A folding drone arm hinges on a steel pin, and must sink gently when it is unlatched. Two of these bushes, one in each side of the hinge's housing, are both its bearing and its brake.

- Housing: 11 mm bore, side wall 6 mm deep, flat face to a radius of 9.8 mm round the bore.
- Pin: 7.9 mm in diameter; it needs a running fit.
- Each bush fills 1.2 mm between the housing's face and what it rubs on: an aluminium cheek with an 8 mm hole on one side, a steel shim of 10 × 16 mm on the other.
- Springs press the stack together with 1,000 N.
- The pair should brake with 3 to 3.8 N m; the arm's weight makes 4.
- In flight each bush carries 530 N across the pin.
- Rain and chemicals, no grease; 1,920 a year.

The brake needs steady dry friction, and grease or swelling would spoil it. Phenolic laminate runs dry on metal at a friction of about 0.25. With mean radii of 7.1 mm on the cheek and 6.6 mm on the shim, the pair gives 1,000 × 0.25 × 13.7 mm = 3.4 N m, inside the band. The friction is to be tested on samples.

That fixes the flange at 19 mm, which just stays on the housing's face, and 1.2 mm thick. The sleeve is 4.8 mm long and ends inside the wall. Flange and sleeve together bear on 6 mm of pin: 530 / (7.9 × 6) = 11 MPa.

The seat is 11.05 mm, a light press, with a small lead chamfer. Pressing closes the 8 mm bore to about 7.95 mm and leaves the pin 0.05 mm. Bore, seat and flange are turned in one chucking, so that they run true.

The model, in CadQuery:

```python
"""Friction bush."""

import cadquery as cq

PIN_D = 8
BUSH_D, BUSH_PRESS, BUSH_L, BUSH_FLANGE, BUSH_T = 11, 0.05, 4.8, 19, 1.2
BUSH_R = (BUSH_D + BUSH_PRESS) / 2
BUSH_PROFILE = [(PIN_D / 2, -BUSH_L), (BUSH_R - 0.3, -BUSH_L), (BUSH_R, 0.6 - BUSH_L), (BUSH_R, 0), (BUSH_FLANGE / 2, 0), (BUSH_FLANGE / 2, BUSH_T), (PIN_D / 2, BUSH_T)]

result = cq.Workplane("XZ").polyline(BUSH_PROFILE).close().revolve(360, (0, 0, 0), (0, 1, 0))
```
